- Closes the rear of a sheet cover over the motors at a robot's elbow, against scale and die spray.
- Datum: the elbow's axis crosses x = 0, z = 0; x forward, y to the left, z up; mm.
- The cover's sheet ends at x −171. Its outside runs from (y 168, z 270) up to z 405, across to y −267, down a slope to (−344, 118), then straight down to z −118. Its bends are 5 outside.
- In front, the elbow's drum comes to x −168.
- From y 170 on, a reducer of radius 185 about the elbow's axis stands through this plane.
- The motor inside reaches down to z −90.
- The joint with the cover must be tight. Fitters lift the cover off by hand.
- 1,000 a year.

This is a flat closing panel, so it is laser cut from DC01 sheet, 2 mm thick, and then welded to the cover and painted with it.

On top and on the right the outline follows the cover's outside, with the same 5 mm corners, so the seam lies flush and can be closed all along. The drum ends 3 mm in front of the panel, which leaves no room there for a bead or flange turned inward.

On the left the cover's own sheet ends at z 270, but the panel goes on down at y 168. It covers as much as it can there: the reducer begins 2 mm farther out and would cut through a wider panel. The lower edge at z −118 lines up with the cover's skirt and hides the motor. The free lower corner is rounded by 10 mm, and all edges are broken by 0.3 mm for the fitters' hands.

The part in build123d (millimetres):

```python
"""Hood back, drawn flat: x and y here are the brief's y and z; z points forward, from the rear face at the brief's x = -173."""

from build123d import *

SHEET_BREAK = 0.3
SHEET = 2  # thickness of panel and cover
CASE_TOP = 403
HOOD_LEFT = 168
HOOD_RIGHT = -344
HOOD_BOTTOM = -118
HOOD_KNEE = 118
HOOD_EAVE = -266


def point(axis, level, at=(0, 0)):
    return Vector({"X": (level, *at), "Y": (at[0], level, at[1]), "Z": (*at, level)}[axis[-1]])


def plane(axis, level):
    """The sketch plane across an axis; its coordinates are the two other ones, in order."""
    return {"X": Plane.YZ.offset(level), "Y": Plane.XZ.offset(-level), "Z": Plane.XY.offset(level)}[axis[-1]]


def outline(corners):
    """A polygon from corners (a, b) or (a, b, radius)."""
    turn = sum(p[0] * q[1] - q[0] * p[1] for p, q in zip(corners, [*corners[1:], corners[0]]))
    with BuildSketch(mode=Mode.PRIVATE) as sketch:
        Polygon(*[c[:2] for c in (corners if turn > 0 else corners[::-1])], align=None)
        for a, b, *radius in corners:
            if radius and radius[0]:
                fillet(sketch.vertices().sort_by_distance((a, b, 0))[0], radius[0])
    return sketch.sketch


def prism(sketch, axis, start, end, mode=Mode.ADD):
    extrude(plane(axis, start) * sketch, amount=abs(end - start), dir=point(axis, end - start).normalized(), mode=mode)


HALF = SHEET / 2
HOOD_TOP = CASE_TOP + HALF
HOOD_EDGE = [(HOOD_EAVE - HALF, HOOD_TOP + HALF, 5), (HOOD_RIGHT, HOOD_KNEE, 5), (HOOD_RIGHT, HOOD_BOTTOM)]
HOOD_BACK_OUTLINE = [*HOOD_EDGE, (HOOD_LEFT, HOOD_BOTTOM, 10), (HOOD_LEFT, HOOD_TOP + HALF, 5)]

with BuildPart() as back:
    prism(outline(HOOD_BACK_OUTLINE), "Z", 0, SHEET)
    chamfer(back.edges().filter_by(Plane.XY), SHEET_BREAK)

result = back.part
```
